A car radio's sheet-metal case is open on top. This part closes it, screens interference and steadies the rear wall. Datum: x from the centre, y rearward from the front wall, z up from mid-height.

- Case sides: outer faces at x ±79; top plane at z 24, but the sides, and the rear wall from x −9 to 25, end at z 23 to clear bends; rear wall's outer face at y 112.
- Holes for 2.9 mm tapping screws: both sides at y 8 and 90, z 14.5; rear wall at x 12, z 14.5.
- A dial housing, open on top, stands in front of the case: x ±46.5, reaching 13.8 mm forward. It needs a roof.
- On the rear wall, round the screw, x −9.5 to 31 is free, between a cable bushing and a heat sink.
- The rear wall may push with 10 N at its screw.
- Height is scarce above the case.
- Car cabin, up to 70 °C; removed for service.
- 50,000 a year.

One folded sheet can do all three jobs. I use 1 mm galvanised DX51D from a progressive die: it screens, needs no later plating and adds only 1 mm of height.

The sides fold down to z 10, so the screw holes at z 14.5 keep 2.9 mm of metal below them. The holes are 3.2 mm, clear for the tapping screws. At the front a flat tongue, 93 mm wide, runs 13.3 mm forward as the dial housing's roof, which saves a separate lid.

The rear wall is steadied by a 32 mm wide flap, from x −8 to 24, which passes between bushing and heat sink and takes one screw. Relief slots reach 1.2 mm past each side of the flap, so that its fold does not tear into the top. Every bend has an inside radius of one thickness.

CAD program (CadQuery, mm):

```python
"""Cover. The top cover (side = 1), or the case's bottom cover (side = -1)."""

import cadquery as cq

NOSE_W = 93
NOSE_DEPTH = 12.3
CASE_W, CASE_H, CASE_D, CASE_T, COVER_LIP = 160, 50, 112, 1, 15
ROOF_Z = CASE_H / 2 - CASE_T
SIDE_X = CASE_W / 2 - CASE_T
CLEAR = 3.2
WALL_SCREW_Y, CASE_SCREW_Z = 8, 14.5
TOP_SCREW_Y, BOTTOM_SCREW_Y = (WALL_SCREW_Y, 90), (20, 90)
REAR_LIP, REAR_SCREW_X = (-8, 24), 12  # edges of the flap on the rear wall, and its screw


def span(x0, x1, y0, y1, z0, z1):
    """A box between its faces."""
    middle = (x0 + x1) / 2, (y0 + y1) / 2, (z0 + z1) / 2
    return cq.Workplane("XY", origin=middle).box(abs(x1 - x0), abs(y1 - y0), abs(z1 - z0))


side = 1

low, rear = side * (CASE_H / 2 - COVER_LIP), CASE_D + CASE_T / 2
inner, outer = side * ROOF_Z, side * CASE_H / 2
bend = ">Z" if side > 0 else "<Z"
front, screws = (0, TOP_SCREW_Y) if side > 0 else (WALL_SCREW_Y + 6, BOTTOM_SCREW_Y)

# roof and sides, bent from one sheet
cover = (
    span(-CASE_W / 2, CASE_W / 2, front, CASE_D, low, outer)
    .edges("|Y").edges(bend).fillet(2 * CASE_T)
    .cut(span(-SIDE_X, SIDE_X, front, CASE_D, low, inner).edges("|Y").edges(bend).fillet(CASE_T))
)

if side > 0:
    tongue = span(-NOSE_W / 2, NOSE_W / 2, -NOSE_DEPTH - 1, 5, inner, outer)  # roofs the dial housing
else:
    tongue = span(1.6 - SIDE_X, SIDE_X - 1.6, 0, front + 5, inner, outer)
cover = cover.union(tongue.edges("|Z").fillet(1))

# rear lip, with relief beside its bend
cover = cover.cut(
    span(REAR_LIP[0] - 1.2, REAR_LIP[1] + 1.2, CASE_D - 1.6, rear, inner - side * CASE_T / 2, outer + side * CASE_T / 2)
)
lip = (
    span(*REAR_LIP, CASE_D - 3, CASE_D + CASE_T, low, outer)
    .edges("|X").edges(bend).edges(">Y").fillet(2 * CASE_T)
    .cut(span(*REAR_LIP, CASE_D - 3, CASE_D, low, inner).edges("|X").edges(bend).edges(">Y").fillet(CASE_T))
)
cover = cover.union(lip)

# screw holes
side_holes = (
    cq.Workplane("YZ")
    .pushPoints([(y, side * CASE_SCREW_Z) for y in screws])
    .circle(CLEAR / 2)
    .extrude(CASE_W, both=True)
)
rear_hole = (
    cq.Workplane("XZ", origin=(REAR_SCREW_X, rear, side * CASE_SCREW_Z))
    .circle(CLEAR / 2)
    .extrude(CASE_T, both=True)
)
result = cover.cut(side_holes).cut(rear_hole)
```
